We need the foot of a robot arm, 6,000 a year. Datum: table face z = 0, on the first joint's axis.

- Table: four M8 bolts with 16 mm washers at 45°, 135°, 225° and 315°, and two 8 mm pins at 0° and 180°, all on a 132 mm circle.
- Joint: a 105.88 mm spigot comes down to z = 86.5. Ten M4 countersunk screws enter it radially at z = 92.9, every 30° from ±30° to ±150°. Its 3 mm dowel at 180° reaches radius 55.5. A 13 mm wide rubber band seats on 113 mm.
- Supply socket: M20 × 1.5 shank, 14 mm long, hexagon 24, at 90° and z = 36.
- Inside: an M4 earth screw with a serrated lock washer under the lead's lug, and an M3 post at x 9, y 22 that holds the cable.

Worst load is 350 N·m, tilting or twisting. Workshop dust and splashes.

The foot carries the whole arm, so I want sound wrought metal. Turned from solid, a 149 mm bar 99 mm long weighs 4.7 kg and much of it becomes chips. A forged 6061 cup comes close to shape. Its inside stays as forged, with 5° draft and a 10 mm radius at the 10 mm floor.

Tilted across a diagonal, 350 N·m pulls 350 / 0.132 = 2.7 kN on one M8, which its preload covers. The bolts stand in pockets of 11 mm radius, milled down to z = 20, which clear the washers by 0.5 mm at the back. Behind the pockets the wall is still 7.5 mm at the top and about 13 mm at the seats.

The cone narrows from 149 to 116 mm. Above it a turned collar, 106 inside and 113 outside, takes the spigot, with a 3 mm ledge for its nose. The notch for the dowel is 3.2 mm wide. Anodising protects the surface. It also insulates, so the earth screw's serrated washer has to bite through it.

The model, in OpenSCAD:

```openscad
// Base.

$fn = 96;
TURNED_FN = 288;  // facets of the large turned faces
eps = 0.01;

SHOULDER_HEIGHT = 162.5;
LEAD_IN = 0.5;
EDGE = 0.3;
PITCH = [[3, 0.5], [4, 0.7]];
CLEARANCE = 4.5;
SUNK_HEAD = 8.96;

// Large seam
SEAM_D = 116;
SEAM_COLLAR = 113;
SEAM_BORE = 106;
SEAM_BAND = 13;
SEAM_SINK = 0.25;
SEAM_ANGLES = [for (side = [1, -1], a = [30:30:150]) side * a];  // five a side
COLLAR_GAP = 0.2;
SLIDE_RING = 1;
DOWEL_D = 3;
DOWEL_NOTCH = 3.2;
DOWEL_ANGLE = 180;
POST_SCREW = 3;
POST_STUD = 7;
LARGE_END = -62;
LARGE_FACE = LARGE_END - SLIDE_RING - SEAM_BAND;

BASE_D = 149;
BASE_FOOT = 16;
BASE_TOP = SHOULDER_HEIGHT + LARGE_FACE;
BOLT_CIRCLE = 132;
BOLT_HOLE = 8.5;
BOLT_ANGLES = [45, 135, 225, 315];
BOLT_SEAT = 20;
POCKET = 11;
POCKET_AT = 68.5;
POCKET_FLARE = 35;
PIN = 8;
PIN_DEEP = 8;
BASE_BORE = 100;
BASE_FLOOR = 10;
SOCKET_Z = 36;
SOCKET_FACE = 67;
SOCKET_SPOT = 30;
SOCKET = 20;
EARTH = [-22, 18];

// Forging of the base, whose inside stays as forged
INNER_DRAFT = 5;
FORGING_FILLET = 10;
CLIP_POST = [9, 22];  // holds the first trunk in the base

collar_length = SEAM_BAND - COLLAR_GAP;
notch_floor = collar_length / 2 - DOWEL_D / 2 - EDGE;
inside_r = BASE_BORE / 2 - (BASE_TOP - BASE_FLOOR) * tan(INNER_DRAFT);  // at the floor


// Tapped hole along -Z, with the tap drill's run-out below the thread.
module tapped(d, thread) {
    pitch = lookup(d, PITCH);
    drilled(d, thread);
    drilled(d - pitch, thread + 2 * pitch);
}

module drilled(d, depth) {
    translate([0, 0, -depth]) cylinder(d = d, h = depth + eps);
}

// A place on a cylinder, with its Z pointing outward.
module radial(r, angle, z) {
    rotate([0, 0, angle]) translate([r, 0, z]) rotate([0, 90, 0]) children();
}

// Countersunk screw holes and the dowel's notch.
module collar_holes() {
    mouth = SUNK_HEAD / 2 + SEAM_SINK;
    hole = CLEARANCE / 2;
    wall = (SEAM_COLLAR - SEAM_BORE) / 2;
    for (a = SEAM_ANGLES)
        radial(SEAM_COLLAR / 2, a, collar_length / 2)
            rotate_extrude()
                polygon([[0, 0.1], [mouth + 0.1, 0.1], [hole, hole - mouth], [hole, -wall - 1], [0, -wall - 1]]);
    rotate([0, 0, DOWEL_ANGLE])
        translate([SEAM_BORE / 2 - 1, -DOWEL_NOTCH / 2, notch_floor])
            cube([wall + 2, DOWEL_NOTCH, SEAM_BAND]);
}

module base_body() {
    collar_top = BASE_TOP + collar_length;
    chamfer_slope = LEAD_IN;
    fillet_r = inside_r - FORGING_FILLET * tan((90 - INNER_DRAFT) / 2);
    fillet_z = BASE_FLOOR + FORGING_FILLET;
    rotate_extrude($fn = TURNED_FN)
        polygon(concat(
            [
                [0, 0],
                [BASE_D / 2 - LEAD_IN, 0],
                [BASE_D / 2, LEAD_IN],
                [BASE_D / 2, BASE_FOOT],
                [SEAM_D / 2, BASE_TOP],
                [SEAM_COLLAR / 2, BASE_TOP],
                [SEAM_COLLAR / 2, collar_top],
                [SEAM_BORE / 2 + chamfer_slope, collar_top],
                [SEAM_BORE / 2, collar_top - chamfer_slope],
                [SEAM_BORE / 2, BASE_TOP],
                [BASE_BORE / 2, BASE_TOP]
            ],
            [for (k = [0:20])
                let (a = -INNER_DRAFT - k * (90 - INNER_DRAFT) / 20)
                [fillet_r + FORGING_FILLET * cos(a), fillet_z + FORGING_FILLET * sin(a)]],
            [[0, BASE_FLOOR]]
        ));
}

// A bolt pocket on the +X side: a flank, the round back, a flank.
module bolt_pocket() {
    x = POCKET_AT - POCKET * sin(POCKET_FLARE) + 24 * cos(POCKET_FLARE);
    y = POCKET * cos(POCKET_FLARE) + 24 * sin(POCKET_FLARE);
    polygon(concat(
        [[x, y]],
        [for (k = [0:44])
            let (a = 90 + POCKET_FLARE + k * (180 - 2 * POCKET_FLARE) / 44)
            [POCKET_AT + POCKET * cos(a), POCKET * sin(a)]],
        [[x, -y]]
    ));
}

module bolt_pockets(height) {
    linear_extrude(height)
        for (a = BOLT_ANGLES) rotate(a) bolt_pocket();
}

// Chamfers the rim where the bolts' seats run out of the cone.
module seat_chamfer() {
    run = (BASE_D - SEAM_D) / 2;
    rise = BASE_TOP - BASE_FOOT;
    slant = norm([run, rise]);
    rim = BASE_D / 2 - run * (BOLT_SEAT - BASE_FOOT) / rise;
    upper = [rim - EDGE, BOLT_SEAT];
    lower = [rim + EDGE * run / slant, BOLT_SEAT - EDGE * rise / slant];
    a = 2 * upper - lower;
    b = 2 * lower - upper;
    intersection() {
        translate([0, 0, BOLT_SEAT - 2]) bolt_pockets(4);
        rotate_extrude($fn = TURNED_FN) polygon([a, b, [b[0], a[1]]]);
    }
}

difference() {
    base_body();

    translate([0, 0, BOLT_SEAT]) bolt_pockets(BASE_TOP - BOLT_SEAT + 1);
    seat_chamfer();
    for (a = BOLT_ANGLES)
        rotate([0, 0, a]) translate([BOLT_CIRCLE / 2, 0, BOLT_SEAT]) drilled(BOLT_HOLE, BOLT_SEAT + 1);
    for (side = [1, -1])
        translate([side * BOLT_CIRCLE / 2, 0, 0]) rotate([180, 0, 0]) drilled(PIN, PIN_DEEP);

    translate([EARTH[0], EARTH[1], BASE_FLOOR]) tapped(4, 6.5);
    translate([CLIP_POST[0], CLIP_POST[1], BASE_FLOOR]) tapped(POST_SCREW, POST_STUD + 0.5);

    radial(SOCKET_FACE, 90, SOCKET_Z) {
        cylinder(d = SOCKET_SPOT, h = 10);
        drilled(SOCKET, SOCKET_FACE - inside_r + 1);
    }

    translate([0, 0, BASE_TOP]) collar_holes();
}
```
